- Floor and two cheeks of a robot's cardboard head. The cheeks should lean out a little, like the flaps of an opened box.
- Datum: middle of the underside, which is glued on the torso's lid.
- A folded hood forms face, crown and back. It is 64 mm wide; the inner faces of its front and back are at y = ±20, and its top is at z = 50. It is glued to the tray.
- The head may not be wider than the torso, 72 mm.
- Loads: the head is gripped by hand to lift it off with the lid. A press on the crown goes down through the hood.
- Ten a year, with no tools made for it.

One strip of 2 mm card makes all three faces. It is laser cut, scored on the inside and folded up twice by hand, so the only glue joints are those to hood and lid.

The tray is 40 mm deep and fits between the hood's front and back. The edges of its floor and of the lower cheeks give the hood its glue line.

Each fold has an inside radius of 2 mm and turns 85°, so the cheeks lean out 5°. They start in line with the hood's sides, 64 mm apart, and have 44 mm of straight length. That brings them to 71.6 mm over their tops, just inside the torso's width. They end at z = 47.7, a little below the crown, where they stand clear of the hood's edges and read as open flaps.

CAD program (CadQuery, mm):

```python
"""Head tray."""

import math

import cadquery as cq

HEAD_W = 64
HEAD_T = 2  # corrugated board, scored inside each fold; drawn without flutes and scores
HEAD_D = 44
CHEEK_LEAN, CHEEK_L = 5, 44

bend = math.radians(90 - CHEEK_LEAN)
run, rise = math.sin(bend), 1 - math.cos(bend)  # of a fold of unit radius

tray = (
    cq.Workplane("XZ")
    .moveTo(0, 0)
    .lineTo(HEAD_W / 2 - 2 * HEAD_T, 0)
    .tangentArcPoint((2 * HEAD_T * run, 2 * HEAD_T * rise))
    .polarLine(CHEEK_L, 90 - CHEEK_LEAN)
    .polarLine(HEAD_T, 180 - CHEEK_LEAN)
    .polarLine(CHEEK_L, 270 - CHEEK_LEAN)
    .tangentArcPoint((-HEAD_T * run, -HEAD_T * rise))
    .lineTo(0, HEAD_T)
    .close()
    .extrude(HEAD_D / 2 - HEAD_T, both=True)
    .mirror("YZ", union=True)
)

result = tray
```
